A cupboard door is built from three separate oak fields; this is the top one, 300 a year. Sizes are in mm from the floor, the door's centre line and its front face.

Neighbouring fronts stand at 296 either side. The middle field ends at height 722, but a tongue at its back (depth 9.6 to 19) rises to 730. Between them we want a 2 mm seam that never shows light. Two battens lie behind at depth 19, centred at 228 either side, with 3.5 mm screws 13 deep at heights 750 and 785.

A cup hinge sits at the left: 35 across, 12.8 deep, centre at 271, height 775, with 3.5 mm screws 14 deep at 261.5, 22.5 above and below. Someone leaning on the open door loads it with 215 N. A buffer with a 5 x 12 stem goes at 273 right, height 814. The door has no handle: fingers reach down behind its top edge, at 840.

Edge-glued oak with the grain across keeps the width steady between its neighbours. At 586 wide it leaves 3 mm each side. It is 19 thick, so 6 mm remains in front of the 13 deep hinge bore, and 4 in front of the 15 deep pilot holes.

The field starts at 724, 2 above the middle one. Its back is rebated up to 732, so a front lip 9.4 thick hangs over the neighbour's tongue. The seam can open and close, but nobody sees through it.

A 9 mm bevel along the top rear edge lets fingertips get behind the door. The outer front edges have a 1.5 chamfer.

The hinge's 215 N presses on the side of its bore with 215 / (35 x 13) = 0.5 MPa, so the cup rather than its screws takes the load. Bores, rebate and bevel are routed from behind; the panel is then turned for its chamfers.

The model, in OpenSCAD:

```openscad
// Centre upper panel.

$fn = 96;

WIDTH = 1900;
HEIGHT = 1110;
FRAME_W = 65;
HEAD_H = 60;
T = 19;
GAP = 3;                                   // between fronts
EASE = 1.5;                                // chamfer of their edges
DRAWER_H = 175;
GRIP_GAP = 32;
WINDOW_Z = 393;
WINDOW_H = 330;
SEAM = 2;
FINGER = 9;                                // bevel behind the edges that are pulled
HEAD_Z = HEIGHT - HEAD_H;
BAY = (WIDTH - 2 * FRAME_W - GAP) / 3;
FRONT_W = BAY - GAP;
DRAWER_Z = HEAD_Z - GAP - DRAWER_H;
DOOR_TOP = DRAWER_Z - GRIP_GAP;
WINDOW_TOP = WINDOW_Z + WINDOW_H;
GRIP_DEEP = 20;                            // floor of the grip channel below the doors' top
LIP_T = 12;                                // its thickness
PLAY = 0.2;
STEM_D = 5;
STEM_L = 12;
GRIP_Z = DOOR_TOP - GRIP_DEEP - LIP_T;
HINGE_Z = 775;
PILOT = 2.5;
PILOT_DEEP = 15;
CUP_D = 35;
CUP_DEEP = 13;
CUP_U = 22;
CUP_SCREWS = [for (z = [-22.5, 22.5]) [CUP_U + 9.5, z]];
DOOR_HAND = -1;                            // the side on which the door is hinged
LEG_U = [55, 75];
BATTEN_U = (LEG_U[0] + LEG_U[1]) / 2;
LAP = 8;                                   // half laps behind its seams
FIXED_Z = [750, 785];
BUFFER_U = 20;
BUFFER_Z = GRIP_Z + LIP_T / 2;
HANDS = [-1, 1];
eps = 0.01;

function door_x(hand, u) = hand * (FRONT_W / 2 - u);

// Blind hole from the back of the panel.
module bore(x, z, d, deep) {
    translate([x, T + eps, z])
        rotate([90, 0, 0])
            cylinder(d = d, h = deep + eps);
}

// Chamfer of the front's upright edge on one side.
module side_ease(hand, bottom) {
    translate([0, 0, bottom - 1])
        linear_extrude(DOOR_TOP - bottom + 2)
            polygon([
                [door_x(hand, EASE + eps), -eps],
                [door_x(hand, -eps), -eps],
                [door_x(hand, -eps), EASE + eps],
            ]);
}

// The centre door's upper field: half lapped, with its seam in line with the tops of the windows in the doors either side.
module upper_field() {
    front = (T - PLAY) / 2;
    bottom = WINDOW_TOP + SEAM / 2;

    difference() {
        rotate([90, 0, 90])
            linear_extrude(FRONT_W, center = true)
                polygon([
                    [0, bottom],
                    [front, bottom],
                    [front, bottom + LAP],
                    [T, bottom + LAP],
                    [T, DOOR_TOP - FINGER],
                    [T - FINGER, DOOR_TOP],
                    [EASE, DOOR_TOP],
                    [0, DOOR_TOP - EASE],
                ]);

        for (s = HANDS)
            side_ease(s, bottom);

        bore(door_x(DOOR_HAND, CUP_U), HINGE_Z, CUP_D, CUP_DEEP);
        bore(door_x(-DOOR_HAND, BUFFER_U), BUFFER_Z, STEM_D, STEM_L + 1);

        // screws
        for (p = CUP_SCREWS)
            bore(door_x(DOOR_HAND, p[0]), HINGE_Z + p[1], PILOT, PILOT_DEEP);
        for (s = HANDS, z = FIXED_Z)
            bore(door_x(s, BATTEN_U), z, PILOT, PILOT_DEEP);
    }
}

upper_field();
```
